The face of a lobby robot is a deep blue window let flush into a white head. The head is an oval of revolution, 272 mm in radius and 168 mm in half-height. The opening in it is about 427 mm wide and runs from 17 mm below the head's centre to 117 mm above. Behind its edge a ledge, 2.7 mm below the head's surface, carries the part all round. Two light units shine through from behind, 36° to each side and 24 mm above centre. A camera looks out in the middle, 27 mm above centre, through its own clear pane with round ends, 26 × 24 mm and 2 mm thick, which this part must hold. It is wiped daily and touched by children. 200 are needed a year.

The lights must show through while the inside stays dark, so the material is tinted transparent acrylic, coloured right through so that wiping wears nothing off. The double curve suits vacuum forming: one tool serves 200 a year, where an optical injection mould this wide would not pay.

The ledge fixes the thickness. A wall of 2.5 mm leaves 0.2 mm for glue and brings the face flush with the head. The outline is routed after forming, 0.3 mm inside the opening all round. Three tabs hold the piece to its margin until the cut is done.

Blue acrylic would tint the camera's picture. A slot of 26.3 × 24.3 mm is therefore cut square to the surface in front of the lens, and the clear pane is bonded in with 0.15 mm of glue round it. There are no screw holes: the ledge carries the visor by its whole edge.

CAD program (build123d, mm):

```python
"""Visor."""

from functools import cache
from math import cos, pi, radians, sin, sqrt
from build123d import *

UP = (0, 0, 1)
BOND = 0.15  # glue line
HEAD_R = 272
HEAD_C = 168
HEAD_WALL = 2.5
VISOR_TILT = 25
VISOR_LOW = -17
VISOR_EDGE = [(0, VISOR_LOW), (70, VISOR_LOW), (130, VISOR_LOW), (172, VISOR_LOW), (195, -16), (207, -3), (213, 32), (204, 68), (180, 92), (143, 107), (85, 115), (0, 117)]  # x, z
FACE_CAMERA_Z = 27
PEEP_W = 26
PEEP_H = 24


def loop(points):
    return Wire([Edge.make_spline(list(points), periodic=True, parameters=list(range(len(points) + 1)))])


def facing(at, normal):
    """A plane at a point of a skin, with its x level and its y upward."""
    return Plane(at, Vector(UP).cross(normal), normal)


@cache
def oval(radius, height, out=0.0):
    """An oval of revolution about z, grown by out."""
    turns = [pi * (k / 24 - 0.5) for k in range(25)]
    points = [Vector(radius * cos(t), height * sin(t)) + Vector(height * cos(t), radius * sin(t)).normalized() * out for t in turns]
    with BuildPart() as solid:
        with BuildSketch(Plane.YZ):
            with BuildLine():
                Spline(*points, tangents=((1, 0), (-1, 0)))
                Line(points[-1], points[0])
            make_face()
        revolve(axis=Axis.Z)
    return solid.part


def head(out=0.0):
    return oval(HEAD_R, HEAD_C, out)


def on_head(x, z):
    return Vector(x, -sqrt(HEAD_R**2 * (1 - (z / HEAD_C) ** 2) - x * x), z)


def on_brow(z):
    """The plane that touches the middle of the face at height z."""
    return facing(on_head(0, z), Vector(0, on_head(0, z).Y / HEAD_R**2, z / HEAD_C**2).normalized())


VISOR_PLANE = facing(Vector(), Vector(0, -cos(radians(VISOR_TILT)), sin(radians(VISOR_TILT))))


def smooth_face(points, grow=0.0, count=60):
    """The face inside a smooth closed curve through anticlockwise points, grown all round."""
    curve = Edge.make_spline([Vector(p) for p in 3 * points + points[:1]])
    return Face(loop([curve @ t + (curve % t).cross(Vector(UP)) * grow for t in ((1 + k / count) / 3 for k in range(count))]))


def both_sides(half):
    return [*half, *((-x, y) for x, y in half[-2:0:-1])]


def prism(plane, sketch, start, end):
    """A sketch laid on a plane and drawn out from start to end."""
    return Compound([Solid.extrude(plane.offset(start) * face, plane.z_dir * (end - start)) for face in sketch.faces()])


def visor_outline(grow=0.0):
    seen = [VISOR_PLANE.to_local_coords(on_head(x, z)) for x, z in both_sides(VISOR_EDGE)]
    return smooth_face([(p.X, p.Y) for p in seen], grow, 120)


PEEP = on_brow(FACE_CAMERA_Z)

with BuildPart() as visor:
    add(head())
    add(prism(VISOR_PLANE, visor_outline(), 60, 400), mode=Mode.INTERSECT)
    add(head(-HEAD_WALL), mode=Mode.SUBTRACT)
    with BuildSketch(PEEP):
        SlotOverall(PEEP_W + 2 * BOND, PEEP_H + 2 * BOND)
    extrude(amount=2 * HEAD_WALL, both=True, mode=Mode.SUBTRACT)

result = visor.part
```
